An elbow motor drives its reducer through one slim gear on the motor's shaft. All lengths run from the motor's flange face.

Motor: shaft 22 diameter, shoulder at 6, end at 36, key 6 × 6 × 20 centred at 19, M6 thread 15 deep in the end. Reducer: two crank gears of 36 teeth, module 0.8, 20°, lie opposite each other at 21.6 mm from the axis, teeth from 82 to 94. The way in is a bore of 38 as far as 46, of 19 as far as 96, and a blind recess of 24 as far as 103. From 56 to 68 the cranks' eccentrics leave only 17.3 between them. The gear has no bearing of its own.

Peak torque is 12 N m, reversing, at up to 3,000 rpm, in soft grease. The motor must come off with the gear on it. Quantity: 300 a year.

Centres of 21.6 mm with 36 teeth leave 18 for this gear: tips 16 across, inside the 19 mm bore and 0.6 mm clear of each eccentric on the way in. The teeth run from 81 to 95, a millimetre past the crank gears at each end.

A hub of 36 sits on the shaft against its shoulder, with a keyway. An M6 × 70 screw runs down the middle and pulls everything tight, so gear and motor come out together. From the hub a 12 mm shank reaches to the teeth. With its 6.6 mm hole it sees 39 MPa of shear at 12 N m. It is thinner than the 12.4 mm tooth root, so the hob runs out freely.

Each of the two meshes takes 833 N, or 833 / (12 × 0.8 × 0.31) = 280 MPa at the root. That asks for 16MnCr5, hobbed, case-hardened and ground. A 29 mm groove at the bottom of the bore gives the keyway tool its run-out.

The part in build123d (millimetres):

```python
"""J3 input gear."""

import math
from collections import namedtuple
from build123d import *

LEAD = 0.5
CLEAR = {3: 3.4, 4: 4.5, 5: 5.5, 6: 6.6, 8: 9, 10: 11, 16: 18}  # ISO 273 medium, but for M16, where that is 17.5
SINK = {3: 6.5, 4: 8, 5: 10, 6: 11}  # counterbores for ISO 4762 heads
Key = namedtuple("Key", "w length shaft hub")  # DIN 6885 A: width, length, depth in the shaft and in the hub
KEY_22 = Key(6, 20, 3.5, 2.8)
Motor = namedtuple("Motor", "side flange body brake cap power_at signal_at pilot pilot_h pcd screw holes shaft shoulder end key key_at end_screw power_box signal_aside", defaults=(0, 0))
MOTOR_130 = Motor(130, 14, 120, 168, 214, 118, 196, 110, 5, 145, 8, 4, 22, 6, 36, KEY_22, 19, 6)
Cycloid = namedtuple("Cycloid", "od flange pilot back pcd screw count output face module teeth bolts cranks dowel plug")
RV_J2 = Cycloid(183, 20, 151, 28, 168, 8, 16, 140, 46, 1, 54, [(x, s * y) for s in (1, -1) for x, y in ((-35, 42), (-12, 46), (12, 46), (35, 42))], 0, (0, 61), (51, 0))  # size 60
RV_J3 = Cycloid(133, 16, 113, 24, 123, 5, 16, 94, 42, 0.8, 36, [(s * x, y) for s in (1, -1) for x, y in ((31, -19), (36, 0), (31, 19))], 90, (20, 34), (0, 32))  # size 25
PINION_TEETH = 18
CRANK_W, CRANK_SUNK = 12, 2
OUTPUT_Y = 76
PAD_Y = 20
GEAR_HUB_D, GEAR_HUB_END, GEAR_BORE_END, CHIP_GROOVE, BACKLASH = 36, 44, 37, (29, 6), 0.08  # input gears
CUT = Mode.SUBTRACT


def polar(r, angle):
    return r * math.cos(math.radians(angle)), r * math.sin(math.radians(angle))


def oblong(u, v, w, h, r=0):
    return [(u + a * w / 2, v + b * h / 2, r) for a, b in ((-1, -1), (1, -1), (1, 1), (-1, 1))]


def outline(corners):
    """A face through corners (u, v) or (u, v, radius)."""
    spots, runs = [Vector(c[0], c[1]) for c in corners], []
    for k, here in enumerate(spots):
        r = corners[k][2] if len(corners[k]) > 2 else 0
        back, on = (spots[k - 1] - here).normalized(), (spots[(k + 1) % len(spots)] - here).normalized()
        half = math.radians(back.get_angle(on)) / 2
        runs.append([here + back * (r / math.tan(half)), here + (back + on).normalized() * (r / math.sin(half) - r), here + on * (r / math.tan(half))] if r else [here])
    edges = []
    for before, run in zip(runs[-1:] + runs, runs):
        if (run[0] - before[-1]).length > 1e-5:
            edges.append(Edge.make_line(before[-1], run[0]))
        if len(run) > 1:
            edges.append(Edge.make_three_point_arc(*run))
    return Face(Wire(edges))


def prism(face, plane, start, end, draft=0, edge=0):
    """The face drawn out along the plane's normal from start to end, narrowing by the draft; the far edge is rounded."""
    face, way = plane.offset(start) * face, plane.z_dir * (end - start)
    face = face if face.normal_at().dot(way) > 0 else -face
    solid = Solid.extrude_taper(face, way, draft) if draft else Solid.extrude(face, way)
    return solid.fillet(edge, max(solid.faces(), key=lambda f: f.center().dot(way)).edges()) if edge else solid


def spun(profile, at=Location()):
    """A profile of corners (radius, z) turned about z."""
    return Solid.revolve(Plane.XZ * outline(profile), 360, Axis.Z).moved(at)


def rod(d, start, end, at=Location()):
    return Solid.make_cylinder(d / 2, abs(end - start), Plane.XY.offset(min(start, end))).moved(at)


def holes(at, points, d, start, end):
    """Cuts holes along the z of a place, from start to end."""
    add([rod(d, start, end, at * Pos(*p)) for p in points], mode=CUT)


def seat(at, d, mouth, floor, lead=LEAD):
    """Cuts a bore with its lead-in chamfer."""
    way = math.copysign(lead, floor - mouth)
    add(spun([(0, mouth - way), (d / 2 + 2 * lead, mouth - way), (d / 2, mouth + way), (d / 2, floor), (0, floor)], at), mode=CUT)


def stepped(steps, lead=LEAD):
    """Corners (radius, z) along steps (diameter, from, to), with a chamfer on each edge that stands out. A negative lead gives a bore's."""
    corners = []
    for k, (d, start, end) in enumerate(steps):
        for z, way, other in ((start, 1, k - 1), (end, -1, k + 1)):
            rise = (d - steps[other][0]) / 2 * math.copysign(1, lead) if 0 <= other < len(steps) else 9
            corners += [(d / 2 - lead, z), (d / 2, z + way * abs(lead))][::way] if rise > 1.5 * abs(lead) else [(d / 2, z)]
    return corners


def keyway(shaft_d, key, start, end):
    add(prism(outline(oblong((shaft_d / 2 + key.hub) / 2, 0, shaft_d / 2 + key.hub, key.w)), Plane.XY, start, end), mode=CUT)


def gear_outline(module, teeth):
    """Involute teeth of 20 degrees; one tooth stands on +x."""
    pitch_r, pressure = module * teeth / 2, math.radians(20)
    base_r, root_r, tip_r = pitch_r * math.cos(pressure), pitch_r - 1.25 * module, pitch_r + module
    involute = lambda a: math.tan(a) - a
    half = lambda r: math.degrees((math.pi * module - BACKLASH) / (4 * pitch_r) + involute(pressure) - involute(math.acos(min(base_r / r, 1))))
    low, edges = max(base_r, root_r), []
    for k in range(teeth):
        mid, step = 360 * k / teeth, 360 / teeth
        spot = lambda r, side: polar(r, mid + side * half(r))
        for side in (-1, 1):
            edges.append(Edge.make_three_point_arc(*[spot(r, side) for r in (low, (low + tip_r) / 2, tip_r)]))
            if low > root_r:
                edges.append(Edge.make_line(spot(root_r, side), spot(low, side)))
        edges.append(Edge.make_three_point_arc(spot(tip_r, -1), polar(tip_r, mid), spot(tip_r, 1)))
        edges.append(Edge.make_three_point_arc(spot(root_r, 1), polar(root_r, mid + step / 2), polar(root_r, mid + step - half(root_r))))
    return Face(Wire(edges))


HERE = Location()
InputGear = namedtuple("InputGear", "module teeth start end shank screw_seat")  # along the motor's shaft, from its face
CRANK_END = PAD_Y + OUTPUT_Y - CRANK_SUNK
J2_GEAR, J3_GEAR = (InputGear(rv.module, PINION_TEETH, CRANK_END - CRANK_W - 1, CRANK_END + 1, shank, CRANK_END + 1) for rv, shank in ((RV_J2, 15), (RV_J3, 12)))


def input_gear_steps(gear):
    hub = [(GEAR_HUB_D, MOTOR_130.shoulder, GEAR_HUB_END), (gear.shank, GEAR_HUB_END, gear.start)] if gear.shank else [(GEAR_HUB_D, MOTOR_130.shoulder, gear.start)]
    sink = [(SINK[6], gear.screw_seat, gear.end)] if gear.screw_seat < gear.end else []
    return [*hub, (gear.module * (gear.teeth + 2), gear.start, gear.end)], [(MOTOR_130.shaft, MOTOR_130.shoulder, GEAR_BORE_END), (CLEAR[6], GEAR_BORE_END, gear.screw_seat), *sink]


gear = J3_GEAR

outside, bore = input_gear_steps(gear)
with BuildPart() as part:
    add(spun([(0, outside[0][1]), *stepped(outside)[:-4], (0, gear.start)]))
    add(prism(gear_outline(gear.module, gear.teeth), Plane.XY, gear.start, gear.end))
    seat(HERE, *bore[0])
    for d, start, end in [*bore[1:], (CHIP_GROOVE[0], GEAR_BORE_END - CHIP_GROOVE[1], GEAR_BORE_END)]:
        holes(HERE, [(0, 0)], d, start, end)
    keyway(MOTOR_130.shaft, MOTOR_130.key, MOTOR_130.shoulder, GEAR_BORE_END - CHIP_GROOVE[1])

result = part.part
```
